- The skin of the lower rear cover on a harvester head. It protects the saw motor and the hoses below the valves.
- Datum: top rear edge of the deck; distances are rearward and up.
- Two flat side plates, 452 mm apart inside, carry the skin and are bolted to the frame.
- The upper cover ends at 265 mm rearward, 400 mm up. The middle of its lower edge has an opening 200 mm wide and 200 mm high, edged with rubber trim. The crane's hoses, up to 35 mm thick, enter there, and lean toward the lower cover when the head tilts.
- Saw motor: reaches 16 mm rearward, about 170 mm up.
- Hoses of 26 mm bow out to 129 mm rearward, at 392 mm up.
- Stones, branches and the ground strike it; oil and rain run over it.
- 300 a year.

A single strip, bent to the profile of the side plates, covers the back and the underside with no seam where stones strike.

It is 3 mm S355, 452 mm wide and about 583 mm long in the flat. Three bends of 62, 26 and 55°, all with a 12 mm inside radius, can be made on a press brake with the same tool. They also stiffen the sheet across its width. At 300 a year a deep-drawn cover would not repay its die.

The top edge stops 3 mm below the upper cover, so either cover can be removed alone. From there the skin swings out to 314 mm, well clear of the hoses inside, and slopes back in behind the motor. Its bottom panel ends 3 mm behind the deck and 4 mm above it. The side plates are welded on, and the cover is painted.

The top edge is also the sill of the opening for the crane's hoses, which bear on it when the head tilts. Bare 3 mm sheet would chafe them through, so a self-adhesive rubber U edge trim for 3 mm sheet, 190 mm long, is pushed onto the middle of this edge after painting. The upper cover's trim, 2 mm thick, leaves 196 mm between its two ends. The sill's trim fits between them with 3 mm to spare on each side: too little for a hose to reach the sheet, and enough that either cover still comes off alone.

The model, in FreeCAD:

```python
"""Tail: the skin of the lower rear cover.

TAIL gives the outer face of the profile as (rearward, up), with the deck's top rear edge at (375, 200).
The solid is built with its top panel lying flat: x runs from the top edge along the strip, y across the width, and z inward from the outer face.
"""

import math
import FreeCAD as App
import Part
from FreeCAD import Vector

COVER_X, COVER_T = 226, 3
TAIL = [(640, 597), (690, 560), (676, 470), (490, 204), (378, 204)]


def heading(a, b):
    return math.degrees(math.atan2(b[1] - a[1], b[0] - a[0]))


def along(angle):
    return Vector(math.cos(angle), 0, math.sin(angle))


def inward(angle):
    return Vector(-math.sin(angle), 0, math.cos(angle))


def skin_line(path, t, r, depth):
    """The lines and arcs of the profile at a depth below the outer face; every bend turns inward, with inside radius r."""
    curves, angle, setback = [], 0, 0
    start, radius = Vector(0, -COVER_X, depth), r + t - depth
    for a, b, c in zip(path, path[1:], path[2:]):
        turn = math.radians((heading(a, b) - heading(b, c) + 180) % 360 - 180)
        before, setback = setback, (r + t) * math.tan(turn / 2)
        end = start + along(angle) * (math.dist(a, b) - before - setback)
        curves.append(Part.LineSegment(start, end))
        centre = end + inward(angle) * radius
        middle = centre - inward(angle + turn / 2) * radius
        angle += turn
        start = centre - inward(angle) * radius
        curves.append(Part.Arc(end, middle, start))
    end = start + along(angle) * (math.dist(*path[-2:]) - setback)
    curves.append(Part.LineSegment(start, end))
    return curves


def cover_skin(path):
    outer = skin_line(path, COVER_T, 12, 0)
    inner = skin_line(path, COVER_T, 12, COVER_T)
    top_edge = Part.LineSegment(inner[0].StartPoint, outer[0].StartPoint)
    low_edge = Part.LineSegment(outer[-1].EndPoint, inner[-1].EndPoint)
    curves = outer + [low_edge] + inner[::-1] + [top_edge]
    profile = Part.Face(Part.Wire([curve.toShape() for curve in curves]))
    return profile.extrude(Vector(0, 2 * COVER_X, 0))


# Not drawn: 190 mm of rubber U edge trim, on the middle of the top edge (x = 0), where the crane's hoses bear.
result = cover_skin(TAIL)
Part.show(result)
```
